In each digit of a powered hand, a worm walks round a fixed toothed piece and so bends the digit by 90°. That piece is your task.

The worm is single-start, right-hand, module 0.4, with 6 mm pitch diameter, 6.8 mm outside diameter and 25° flanks. Its axis passes 8 mm from the knuckle axis, above it when open, ahead of it at 90°. The ratio must be 25:1.

A 3 mm axle runs through the knuckle axis. Behind it, 3.42 mm away, the aluminium base offers a flat seat with a 2 mm dowel that stands out 1.4 mm on the mid-plane, level with the knuckle axis. The moving housing straddles the piece with a slot 4.4 mm wide.

The teeth see 150 N while moving and 640 N at rest. They run in grease, but water can get in. We build 1000 a year, and any slack shows as a loose finger.

At 25:1 and module 0.4 the pitch radius is 5 mm, which with the worm's 3 mm gives the 8 mm centres. Only 90° of travel is used, so I keep a part of the wheel with 11 gaps.

Straight teeth would touch the worm in a point. I turn the blank with a throat of 2.6 mm radius, so it wraps the worm, and mill each gap to the form that the worm's thread sweeps. Contact then runs along a line, with 0.05 mm of backlash. The steel is 420 stainless, hardened after milling, since the teeth slide under load and may get wet.

It is 4 mm wide, which leaves 0.2 mm to the slot on each side. The bore fits the axle. The back is a flat 3.4 mm from the axis, which leaves 0.02 mm for the retaining compound that beds it on the seat. A 2.03 mm hole takes the dowel, so flat, dowel and bond share the 3.2 N·m.

The part in CadQuery (millimetres):

```python
"""Gear segment. The knuckle axis is z, with the origin on the mid-plane; x points ahead and y up."""

import math
import cadquery as cq

BOND = 0.03
MODULE, TEETH, WORM_PITCH_D, PRESSURE_ANGLE, BACKLASH = 0.4, 25, 6, 25, 0.05
PITCH_R = MODULE * TEETH / 2
CENTRES = PITCH_R + WORM_PITCH_D / 2
LEAD = math.pi * MODULE
LEAD_ANGLE = math.degrees(math.atan(MODULE / WORM_PITCH_D))
WORM_D = WORM_PITCH_D + 2 * MODULE
SEGMENT_W, SEGMENT_R, SEGMENT_EDGE, SEGMENT_BACK, SEGMENT_FOOT = 4, 5.6, 0.3, -3.4, -2.6
THROAT_R, GAP_ANGLES = WORM_PITCH_D / 2 - MODULE, [(k + 0.5) * 360 / TEETH for k in range(-3, 9)]
ROOT_W, ROOT_CLEAR, FLANK_SPAN = 0.4, 0.08, (0.12, 6.5)      # span: the flank is worked out from the worm's thread, from 0.12 below its crest to half-way between the crest and radius 6.5
DOWEL_D = 2
AXLE_D = 3


def sin(a):
    return math.sin(math.radians(a))


def cos(a):
    return math.cos(math.radians(a))


def tan(a):
    return math.tan(math.radians(a))


def swung(p, a):
    """The point (x, y) after a turn by a about the knuckle axis, from +y toward +x."""
    return (p[0] * cos(a) + p[1] * sin(a), p[1] * cos(a) - p[0] * sin(a))


def lead_in(d, at, way, size=0.3):
    return cq.Solid.makeCone(d / 2 + size, d / 2, size, cq.Vector(*at), cq.Vector(*way))


def segment_outline(reach=MODULE * (TEETH + 4) / 2):
    """What is kept of the wheel; its back flat is dowelled to the base, and bedded in retaining compound with the axle in place."""
    return [(SEGMENT_BACK, reach), (SEGMENT_BACK, SEGMENT_FOOT), (reach, SEGMENT_FOOT), (reach, reach)]


def segment_section():
    """Half section (radius, z) of the blank, whose throat wraps the worm."""
    half, lip = SEGMENT_W / 2, math.sqrt(THROAT_R ** 2 - (CENTRES - SEGMENT_R) ** 2)
    upper = [(SEGMENT_R, lip), (SEGMENT_R, half - SEGMENT_EDGE), (SEGMENT_R - SEGMENT_EDGE, half), (0, half)]
    return (
        cq.Workplane("XZ")
        .polyline(upper + [(r, -z) for r, z in reversed(upper)])
        .threePointArc((CENTRES - THROAT_R, 0), (SEGMENT_R, lip))
        .close()
    )


def flank_point(x, z, side):
    """The point of a tooth's flank that the worm's thread touches with its own point at x and z; the gap lies on +x."""
    r = math.hypot(CENTRES - x, z)
    y = MODULE / 2 * math.atan2(z, CENTRES - x) + side * ((LEAD / 2 + BACKLASH) / 2 - (r - WORM_PITCH_D / 2) * tan(PRESSURE_ANGLE))
    slope = MODULE / 2 * z / r ** 2 + side * tan(PRESSURE_ANGLE) * (CENTRES - x) / r
    touch = (PITCH_R - x) / slope
    return swung((x, touch), math.degrees((touch - y) / PITCH_R))


def gap_lines(z):
    """Across a gap at z: the floor's radius, and three points on each flank."""
    floor, tip = (CENTRES - math.sqrt((WORM_D / 2 + clear) ** 2 - z ** 2) for clear in (ROOT_CLEAR, 0))
    low, high = tip + FLANK_SPAN[0], (tip + FLANK_SPAN[1]) / 2
    return floor, [[flank_point(x, z, side) for x in (low, (low + high) / 2, high)] for side in (-1, 1)]


def gap_section(z):
    floor, (left, right) = gap_lines(z)
    bottom = [(floor, z * tan(LEAD_ANGLE) + side * ROOT_W / 2) for side in (-1, 1)]
    return (
        cq.Workplane("XY", origin=(0, 0, z))
        .polyline([left[0], *bottom, right[0]])
        .threePointArc(right[1], right[2])
        .lineTo(*left[2])
        .threePointArc(left[1], left[0])
        .close()
        .val()
    )


gap = cq.Workplane(obj=cq.Solid.makeLoft([gap_section(k * (SEGMENT_W + 0.2) / 6) for k in range(-3, 4)]))

p = segment_section().revolve(360, (0, 0, 0), (0, 1, 0))
for a in GAP_ANGLES:
    p = p.cut(gap.rotate((0, 0, 0), (0, 0, 1), a))
p = p.intersect(cq.Workplane("XY").polyline(segment_outline()).close().extrude(SEGMENT_W, both=True))

p = p.cut(cq.Workplane("XY").circle(AXLE_D / 2).extrude(SEGMENT_W, both=True))
for side in (-1, 1):
    p = p.cut(lead_in(AXLE_D, (0, 0, side * SEGMENT_W / 2), (0, 0, -side), 0.2))

p = p.cut(cq.Workplane("YZ", origin=(SEGMENT_BACK, 0, 0)).circle((DOWEL_D + BOND) / 2).extrude(-SEGMENT_BACK))
p = p.cut(lead_in(DOWEL_D + BOND, (SEGMENT_BACK, 0, 0), (1, 0, 0), 0.15))

result = p
```
